This part carries a toy quadcopter's arms and battery. Datum: floor z = 0, x to the nose, origin amid the rotors; mm.

- Arms: four 2.5 square tubes, bore 1.7, on the diagonals at z = 21.25, inner ends 17.8 from the origin. Motor leads leave these ends and turn up.
- Upper half: clamps the tubes from above, flat face at z = 21.25. It has eight 1.6 holes, 21.2 out along the tubes and 3.3 to each side, and two 1.5 holes at (19.7, ±15.1).
- Battery: 38.5 × 20 × 7.5, slides in from behind under rails at z = 19.8. Its nose meets a 1.5 thick foam pad. A child takes it out without tools.

A hard landing lifts each foot with 3.75 N, up to 69.7 from the origin. Stay 9 clear of the floor. Dry rooms; 60,000 a year.

The battery has to be held firmly yet come out by hand, so the part needs a spring. Injection-moulded PA6 gives one in the same piece: two slits free a tongue 11.5 mm wide and 1 mm thick in the tray's floor. Its 1.8 mm hook sits 14.1 mm from the root, which strains the nylon by 1.5 × 1.8 / 14.1² = 1.4 %.

The bay is 21 mm wide and leaves 0.8 mm above the cell. Apart from the slits its floor is closed, with the underside at 10.5 mm.

Each tube lies in a groove 2.44 mm wide, so it stays put while the others go in. The face stops 0.2 mm short of the upper half, so the screws squeeze the tube. A wall behind each tube is an end stop, notched for the leads. Two 1.4 mm dowels locate the upper half, and eight 1.1 mm pilots take 1.4 mm screws.

The corner posts' edges lean 4°. There the mould's halves shut on each other, and no slide is needed.

CAD program (FreeCAD, mm):

```python
"""Hub bottom. The four lower jaws on the corner posts of a tray. The cell slides in from behind on a flat floor, and a sprung tongue hooks behind it."""

import math
import FreeCAD as App
import Part
from FreeCAD import Vector

ROTOR_R = 61  # from the middle to each motor
ARM_ANGLES = (45, -45, -135, 135)  # front left, front right, rear right, rear left
RIM_Z = 23.5  # the top of the upper half's jaws
PILOT_D = 1.1
CELL_L = 35
CELL_W = 20
CELL_TAPE = 3.5
PAD_T = 1.5
PAD_SQUEEZE = 0.4
ARM_W = 2.5
ARM_BORE = 1.7
ARM_L = 37
HUB_WALL = 1
ARM_Z = RIM_Z - HUB_WALL - ARM_W / 2
ARM_SEAT = 6.2  # from the motor's axis to the arm's outer end
ARM_ROOT = ROTOR_R - ARM_SEAT - ARM_L
DRAFT = 1
LEAD_IN = 0.3
GRIP = 0.03
JAW_REACH, CLAMP_W, JAW_H = (27.3, 27.3, 26, 26), 10.4, ARM_W / 2 + HUB_WALL  # how far out each jaw ends, front pair first; its width; its height from the tubes' middle
CLAMP_IN = ARM_ROOT - HUB_WALL
CLAMP_GAP = 0.2  # left between the halves, so the screws squeeze the tube
HUB_BOTTOM, SEAM_Z = ARM_Z - JAW_H, ARM_Z - CLAMP_GAP
CLAMP_SCREW_R, CLAMP_SCREW_Y, BOSS_D, BOSS_BOTTOM = 21.2, 3.3, 2.8, 17
DOWEL_R = 24.6
DOWEL_D = 1.4
DOWEL_H = 2
PEG_R, PEG_D, PEG_BOTTOM, PEG_CORE_L = 20, 2.8, 10.5, 4
RIB_T = 1
BAY_W, BAY_FLOOR, BAY_FRONT, BAY_REAR, TRAY_WALL, TRAY_CORNER = CELL_W + 1, 11.5, 18.5, -19, 1, 0.6
POST_X, KERB_H, STOP_H = 11.3, 2, 1
SHUT_OFF = 4  # degrees that the posts' edges lean, where the mould's halves shut on each other
COLLAR_X, COLLAR_L, COLLAR_T = 15.3, 6.2, 1.8  # spreads a jaw's load along its post
BUFFER_W, BUFFER_H = 11, 6.5  # the end stop's padded middle
CELL_FRONT = BAY_FRONT - PAD_T + PAD_SQUEEZE
CELL_END = CELL_FRONT - CELL_L - CELL_TAPE
TONGUE_ROOT, TONGUE_W, TONGUE_SLIT, TONGUE_END, HOOK_H, HOOK_L = -7, 11.5, 1, -26.5, 1.8, 4.2  # the cell's latch
TRAY_BOTTOM = BAY_FLOOR - TRAY_WALL
Z_AXIS = Vector(0, 0, 1)


def lean(height, degrees=DRAFT):
    return height * math.tan(math.radians(degrees))


def turned(x, y, degrees):
    return App.Rotation(Z_AXIS, degrees).multVec(Vector(x, y, 0))


def outline(points):
    return Part.makePolygon(points + [points[0]])


def prism(points, direction):
    return Part.Face(outline(points)).extrude(direction)


def on_arms(shape):
    """A copy of a shape along +x for each arm."""
    return [shape.rotated(Vector(0, 0, 0), Z_AXIS, angle) for angle in ARM_ANGLES]


CLAMP_SCREWS = [turned(CLAMP_SCREW_R, s * CLAMP_SCREW_Y, a) for a in ARM_ANGLES for s in (1, -1)]
DOWELS = [turned(DOWEL_R, math.copysign(CLAMP_SCREW_Y, -a), a) for a in ARM_ANGLES[:2]]


def pilot(length):
    """A cored hole for a thread-forming screw, along +z from its mouth, with a lead-in."""
    r, taper = PILOT_D / 2, lean(length, 0.6) / 2
    profile = [(0, 0), (r + LEAD_IN / 2, 0), (r + taper, LEAD_IN), (r - taper, length), (0, length)]
    face = Part.Face(outline([Vector(x, 0, z) for x, z in profile]))
    return face.revolve(Vector(0, 0, 0), Z_AXIS, 360)


def jaws():
    shapes = []
    height = SEAM_Z - HUB_BOTTOM
    for angle, reach in zip(ARM_ANGLES, JAW_REACH):
        jaw = Part.makeBox(reach - CLAMP_IN, CLAMP_W, height, Vector(CLAMP_IN, -CLAMP_W / 2, HUB_BOTTOM))
        jaw = jaw.makeFillet(0.5, [e for e in jaw.Edges if e.BoundBox.ZLength > height / 2])
        shapes.append(jaw.rotated(Vector(0, 0, 0), Z_AXIS, angle))
    return shapes


def grooves(way, face, start):
    """Half of each arm's seat, up (1) or down (-1) from a jaw's face. It is tight on the 2.5 mm tube, so an arm stays where it is pressed in."""
    half = ARM_W / 2 - GRIP
    side = [(half + LEAD_IN, face), (half, face + way * LEAD_IN), (half, ARM_Z + way * half)]
    profile = side + [(-y, z) for y, z in reversed(side)]
    groove = prism([Vector(start, y, z) for y, z in profile], Vector(max(JAW_REACH) + 1 - start, 0, 0))
    return on_arms(groove)


def tray_block(x0, x1, half, bottom, top, corner=0, sides=DRAFT):
    """A block that widens upward: its ends lean as a shut-off, its sides by the draft."""
    length = x1 - x0
    wide = half + lean(top - bottom, sides)
    end = lean(top - bottom, SHUT_OFF)
    across = [(-half, bottom), (half, bottom), (wide, top), (-wide, top)]
    along = [(x0, bottom), (x1, bottom), (x1 + end, top), (x0 - end, top)]
    block = prism([Vector(x0 - length / 2, y, z) for y, z in across], Vector(2 * length, 0, 0))
    block = block.common(prism([Vector(x, -2 * half, z) for x, z in along], Vector(0, 4 * half, 0)))
    if corner:
        edges = [e for e in block.Edges
                 if abs(e.CenterOfMass.z - bottom) < 0.001 and abs(abs(e.CenterOfMass.y) - half) < 0.001]
        block = block.makeFillet(corner, edges)
    return block


def bay():
    """The room above the tray's floor: the cell's way with its flared mouth and its end stop, and the gaps between the corner posts."""
    sill = BAY_FLOOR + KERB_H
    gap = POST_X - lean(HUB_BOTTOM - sill, SHUT_OFF)
    room = tray_block(TONGUE_END - 1, BAY_FRONT + 3, BAY_W / 2, BAY_FLOOR, ARM_Z, TRAY_CORNER)
    room = room.cut(Part.makeBox(BAY_W, 2 * BAY_W, STOP_H, Vector(BAY_FRONT, -BAY_W, BAY_FLOOR)))
    gaps = tray_block(-gap, gap, BAY_W / 2 + TRAY_WALL + LEAD_IN, sill, HUB_BOTTOM, sides=SHUT_OFF)

    # the flared mouth, wider to the rear and upward
    front = BAY_REAR + 1.5
    rear = front - 2.2
    angle = math.radians(75)
    sections = []
    for z in (BAY_FLOOR, ARM_Z):
        grow = lean(z - BAY_FLOOR)
        x0, x1 = rear - grow, front + grow
        y0, y1 = [(BAY_W + 1.2) / 2 - (x - rear) / math.tan(angle) + grow / math.sin(angle) for x in (x0, x1)]
        sections.append(outline([Vector(x0, -y0, z), Vector(x1, -y1, z), Vector(x1, y1, z), Vector(x0, y0, z)]))
    flare = Part.makeLoft(sections, True, True)
    return room.fuse(gaps).fuse(flare).removeSplitter()


tray = tray_block(BAY_REAR, BAY_FRONT + HUB_WALL, BAY_W / 2 + TRAY_WALL, TRAY_BOTTOM, HUB_BOTTOM, TRAY_CORNER + TRAY_WALL / 2)
peg_h = HUB_BOTTOM - PEG_BOTTOM
pegs = on_arms(Part.makeCone(PEG_D / 2, PEG_D / 2 + lean(peg_h, 0.6), peg_h, Vector(PEG_R, 0, PEG_BOTTOM)))

# the screws' bosses, each tied to its peg, and a collar along each post
boss_h = HUB_BOTTOM - BOSS_BOTTOM
bosses = []
for sx in (1, -1):
    for sy in (1, -1):
        corner = Vector(sx * COLLAR_X - COLLAR_L / 2, sy * (BAY_W + COLLAR_T) / 2 - COLLAR_T / 2, BOSS_BOTTOM)
        bosses.append(Part.makeBox(COLLAR_L, COLLAR_T, boss_h, corner))
for screw in CLAMP_SCREWS:
    start = Vector(screw.x, screw.y, BOSS_BOTTOM)
    end = Vector(math.copysign(PEG_R / math.sqrt(2), screw.x), math.copysign(PEG_R / math.sqrt(2), screw.y), BOSS_BOTTOM)
    way = (end - start).normalize()
    side = Vector(-way.y, way.x, 0) * (RIB_T / 2)
    bosses.append(Part.makeCylinder(BOSS_D / 2, boss_h, start))
    bosses.append(prism([start - side, end - side, end + side, start + side], Vector(0, 0, boss_h)))

hub = tray.multiFuse(jaws() + pegs + bosses).removeSplitter()
hub = hub.cut(bay())
for groove in grooves(-1, SEAM_Z, ARM_ROOT):
    hub = hub.cut(groove)

# the leads' way over the arm's end stop
lead_w = ARM_W - 2 * GRIP
lead_way = Part.makeBox(3 * HUB_WALL, lead_w, ARM_BORE / 2, Vector(CLAMP_IN - 1.5 * HUB_WALL, -lead_w / 2, ARM_Z - ARM_BORE / 2))
for cutter in on_arms(lead_way):
    hub = hub.cut(cutter)

for place in DOWELS:
    dowel = Part.makeCylinder(DOWEL_D / 2, DOWEL_H, Vector(place.x, place.y, SEAM_Z))
    dowel = dowel.makeChamfer(LEAD_IN, [e for e in dowel.Edges if e.BoundBox.ZMin > SEAM_Z + DOWEL_H / 2])
    hub = hub.fuse(dowel)

sections = []
for height in (STOP_H, BUFFER_H):
    inset = lean(height - STOP_H, DRAFT / 2)
    x0, x1, y, z = BAY_FRONT + inset, BAY_FRONT + HUB_WALL - inset, BUFFER_W / 2 - inset, BAY_FLOOR + height
    sections.append(outline([Vector(x0, -y, z), Vector(x1, -y, z), Vector(x1, y, z), Vector(x0, y, z)]))
hub = hub.fuse(Part.makeLoft(sections, True, True))

# two slits free the tongue
r = TONGUE_SLIT / 2
for s in (1, -1):
    y = s * (TONGUE_W + TONGUE_SLIT) / 2
    a = Vector(TONGUE_ROOT - r, y - r, TRAY_BOTTOM)
    b = Vector(TONGUE_ROOT - r, y + r, TRAY_BOTTOM)
    sides = Part.makePolygon([b, Vector(TONGUE_END, y + r, TRAY_BOTTOM), Vector(TONGUE_END, y - r, TRAY_BOTTOM), a])
    tip = Part.Arc(a, Vector(TONGUE_ROOT, y, TRAY_BOTTOM), b).toShape()
    hub = hub.cut(Part.Face(Part.Wire(sides.Edges + [tip])).extrude(Vector(0, 0, TRAY_WALL)))

# the cell pushes the ramp aside; a fingertip on the tongue's end lets it go
crest = BAY_FLOOR + HOOK_H
profile = [(BAY_REAR + 1, TRAY_BOTTOM), (BAY_REAR + 1, BAY_FLOOR), (CELL_END, BAY_FLOOR), (CELL_END, crest), (CELL_END - 1.2, crest),
           (CELL_END - HOOK_L, BAY_FLOOR), (TONGUE_END, BAY_FLOOR), (TONGUE_END, TRAY_BOTTOM)]
hook = prism([Vector(x, -TONGUE_W / 2, z) for x, z in profile], Vector(0, TONGUE_W, 0))
hook = hook.makeFillet(0.4, [e for e in hook.Edges if e.BoundBox.ZMin > crest - 0.01 and e.BoundBox.YLength > 1])
hub = hub.fuse(hook).removeSplitter()

screw_hole = pilot(SEAM_Z - BOSS_BOTTOM)
for screw in CLAMP_SCREWS:
    place = App.Placement(Vector(screw.x, screw.y, SEAM_Z), App.Rotation(Vector(1, 0, 0), 180))
    hub = hub.cut(screw_hole.transformed(place.toMatrix()))
for core in on_arms(Part.makeCone(0.55, 0.5, PEG_CORE_L, Vector(PEG_R, 0, PEG_BOTTOM))):
    hub = hub.cut(core)

result = hub.removeSplitter()
Part.show(result)
```
